- Job: close the opening over a servo circuit board in a drone's left wing, flush with the upper skin.
- Datum: centre of the flat seat, which slopes 5° down towards the rear with the skin; x aft, z square to the seat.
- Recess in the wing: 62.8 x 92.8 mm, corners 6.4 mm.
- The skin lies about 4.7 mm above the seat in the middle and 4 mm at the front and rear edges.
- Four bosses for 2.2 mm thread-forming screws at x ±26.5, y ±32, tops at z 0.
- A foam gasket lies between the seat's edge and the board's opening of 44 x 84 mm. It is 2 mm thick as cut and rests on the recess's floor at z -1.4, so the hatch, screwed down on the bosses, squeezes it to 1.4 mm.
- The wing has a finger recess 16 mm across at the middle of the rear edge.
- Only air loads of a few newtons; light rain and dust.
- 40 a year, as light as practical, without moulds.

Flush fit decides this piece: its top must follow the wing's curve while its underside stays flat for the gasket. Sintered PA12 does both without tooling, and it takes the same paint as the wing.

The outline is 62 x 92 mm with 6 mm corners, so the seam is 0.4 mm. A full block would be over 4 mm thick. I take a pocket of 42 x 82 mm, 2.6 mm deep, out of the underside. That saves 42 x 82 x 2.6 = 9,000 mm³, about 9 g, and leaves about 2 mm of skin in the middle. The flat border round it presses on the gasket.

The four screw holes are 2.7 mm. Wells of 5 mm sink the heads and leave 2 mm under them. At the rear edge a nail notch 12 mm wide and 1.5 mm high opens into the wing's finger recess, so the hatch lifts without a blade that would mark the paint.

The part in CadQuery (millimetres):

```python
"""Left node hatch."""

import cadquery as cq

CAMBER, TRAILING_EDGE = 0.03, 0.8
SADDLE = 18  # half the width of the slice of wing that belongs to the boom
FAIRING_END = -266
INNER_WING = [(FAIRING_END, 647, 1025, 22, 26, 0), (-200, 668, 1018, 21, 22, 0), (-130, 681, 1013, 20, 20, 0),
              (-SADDLE, 693, 1004, 19, 19, 0)]
NODE_X = 870
NODE_SIZE = (40, 80)
NODE_S = -76
NODE_HATCH, NODE_HATCH_SCREWS, NODE_HATCH_H, NODE_HATCH_TILT, NODE_HATCH_FLANGE = (62, 92), (53, 64), 13.3, 5, 2
TAPPING_CLEAR = 2.7


def row_at(rows, t):
    """The row at t, on smooth curves through the rows that never overshoot them."""
    rates = [[(v - u) / (b[0] - a[0]) for u, v in zip(a, b)] for a, b in zip(rows, rows[1:])]
    inner = [[2 * p * q / (p + q) if p * q > 0 else 0 for p, q in zip(a, b)] for a, b in zip(rates, rates[1:])]
    slopes = [rates[0], *inner, rates[-1]]
    k = min(max(sum(row[0] <= t for row in rows) - 1, 0), len(rows) - 2)
    step = rows[k + 1][0] - rows[k][0]
    f = (t - rows[k][0]) / step
    return [(1 - f) ** 2 * ((1 + 2 * f) * a + f * step * p) + f * f * ((3 - 2 * f) * b + (f - 1) * step * q)
            for a, b, p, q in zip(rows[k], rows[k + 1], slopes[k], slopes[k + 1])]


def spread(start, end, count):
    return [start + (end - start) * k / (count - 1) for k in range(count)]


def foil_point(u, lead, trail, over, under, camber):
    """u runs from -1 at the trailing edge, under the section and round its nose, to 1."""
    chord, f = trail - lead, u * u
    mean = 4 * camber * chord * (f * (1 - f) - 0.21)
    return cq.Vector(lead + chord * f, 0, mean + 2.6 * (over if u > 0 else under) * u * (1 - f) + TRAILING_EDGE / 2 * u * f)


def foil(s, lead, trail, over, under, rise):
    """An aerofoil parallel to the XZ plane, at station s."""
    points = [foil_point(u, lead, trail, over, under, CAMBER) + cq.Vector(0, s, rise) for u in spread(-1.0, 1.0, 21)]
    return cq.Wire.assembleEdges([
        cq.Edge.makeSpline(points, parameters=list(range(21))),
        cq.Edge.makeLine(points[-1], points[0]),
    ])


def wing_body(rows, start, end, count):
    """The wing between two stations."""
    return cq.Workplane(obj=cq.Solid.makeLoft([foil(*row_at(rows, s)) for s in spread(start, end, count)]))


def rounded(size, radius, height, grow=0.0):
    return (
        cq.Workplane("XY")
        .box(size[0] + 2 * grow, size[1] + 2 * grow, height, centered=(True, True, False))
        .edges("|Z")
        .fillet(radius + grow)
    )


def screw_holes(d, start, end):
    return (
        cq.Workplane("XY", origin=(0, 0, start))
        .rarray(*NODE_HATCH_SCREWS, 2, 2)
        .circle(d / 2)
        .extrude(end - start)
    )


def make_right_node_hatch():
    """Flush in the wing's upper skin, over the node board"""
    wing = (
        wing_body(INNER_WING, FAIRING_END, -SADDLE, 5)
        .translate((-NODE_X, -NODE_S, -NODE_HATCH_H))
        .rotate((0, 0, 0), (0, 1, 0), -NODE_HATCH_TILT)
    )
    notch = (
        cq.Workplane("XY", origin=(NODE_HATCH[0] / 2 - 2.5, 0, 0))
        .box(NODE_HATCH[0] / 2 + 2.5, 12, 1.5, centered=(False, True, False))
    )
    return (
        wing.intersect(rounded(NODE_HATCH, 6, 20))
        .cut(rounded(NODE_SIZE, 3, 2.6, grow=1))
        .cut(notch)  # nail notch
        .cut(screw_holes(TAPPING_CLEAR, 0, 10))
        .cut(screw_holes(5, NODE_HATCH_FLANGE, 10))
    )


result = make_right_node_hatch().mirror("XZ")
```
